- Job: grip an endless HTD 3M belt, 15 mm wide, in a steel holder under a moving carriage, without slip.
- Holder: a slot 18 mm long, 13 mm deep from its open foot to its roof. The belt's back lies on one flat wall, which is the datum. The opposite wall leans 8 degrees; it is 8.04 mm away at the roof and further away at the foot.
- Belt: 1.18 mm thick between teeth; teeth 1.15 mm high at 3 mm pitch, facing the part.
- An M3 screw comes through the roof, midway along the slot and 5.35 mm from the datum, and reaches 7 mm below the roof. It is tightened to 0.3 N m.
- Pull along the belt: 157 N at most.
- Needed: 1,200 a year, four to a machine.

The only screw runs square to the direction in which I need to squeeze, so the part is a wedge. Its back has the slot's 8 degrees: 7 mm thick at the top and 8.7 mm at the foot. As the screw draws it up, it closes on the belt.

It is 12 mm high in a 13 mm slot. The 1 mm left is its travel, which closes the gap by 0.14 mm. At 0.3 N m an M3 screw pulls with about 500 N (T/0.2d).

Friction alone isn't trusted with the belt. Six grooves at 3 mm pitch, 2 mm wide and 1.2 mm deep, take the teeth, so 157 N is 26 N a tooth.

The M3 thread goes right through, with about 1.3 mm of metal behind it at the thin end. I saw 6061 flat bar, mill the grooves and face the back to its angle.

The model, in build123d:

```python
"""Belt jaw, as it sits in the slot before it is drawn up. x runs along the belt from the slot's middle; the datum wall is at y = 10.35, the roof at z = -5."""

import math
from functools import cache
from itertools import product as combinations
from build123d import *

BELOW = (Align.CENTER, Align.CENTER, Align.MAX)
BELT_PITCH, BELT_W, BELT_Z, TEETH, Z_TEETH = 3, 15, 15.5, 20, 16  # HTD 3M; the last two are the teeth of the machine's two sizes of pulley
BELT_LAND = 0.38
PITCH_R = {teeth: teeth * BELT_PITCH / (2 * math.pi) for teeth in (TEETH, Z_TEETH)}
HOLDER = (18, 16, 18)
HOLDER_Z = 28
HOLDER_ROOF = BELT_Z + BELT_W / 2 - HOLDER_Z
JAW_T, JAW_WEDGE, JAW_LIFT, JAW_GROOVE = 7, 8, 1, (2, 1.2)  # thickness at its top, angle of its back, room to be drawn up
JAW_SCREW_Y = 5


def grid(xs, ys, zs):
    """All points of a pattern; each coordinate is one number or several."""
    return list(combinations(*[v if isinstance(v, (list, tuple)) else [v] for v in (xs, ys, zs)]))


def drilled(d, depth):
    Cylinder(d / 2, depth, align=BELOW, mode=Mode.SUBTRACT)


JAW_Y = PITCH_R[TEETH] - BELT_LAND
JAW_Z = (-HOLDER[2], HOLDER_ROOF - JAW_LIFT)
JAW_GROOVES_X = [(k + 0.5) * BELT_PITCH - HOLDER[0] / 2 for k in range(HOLDER[0] // BELT_PITCH)]


def on_wedge(z):
    return JAW_Y - JAW_T + (z - JAW_Z[1]) * math.tan(math.radians(JAW_WEDGE)), z


@cache
def make_belt_jaw():
    width, depth = JAW_GROOVE
    with BuildPart() as jaw:
        with BuildSketch(Plane.YZ):
            Polygon(on_wedge(JAW_Z[0]), (JAW_Y, JAW_Z[0]), (JAW_Y, JAW_Z[1]), on_wedge(JAW_Z[1]), align=None)
        extrude(amount=HOLDER[0] / 2, both=True)
        with BuildSketch():  # takes the belt's teeth
            with Locations(grid(JAW_GROOVES_X, JAW_Y, 0)):
                SlotOverall(2 * depth, width, rotation=90)
        extrude(amount=JAW_Z[0], mode=Mode.SUBTRACT)
        with Locations((0, JAW_SCREW_Y, JAW_Z[1])):
            drilled(3, JAW_Z[1] - JAW_Z[0])
    return jaw.part


result = make_belt_jaw()
```
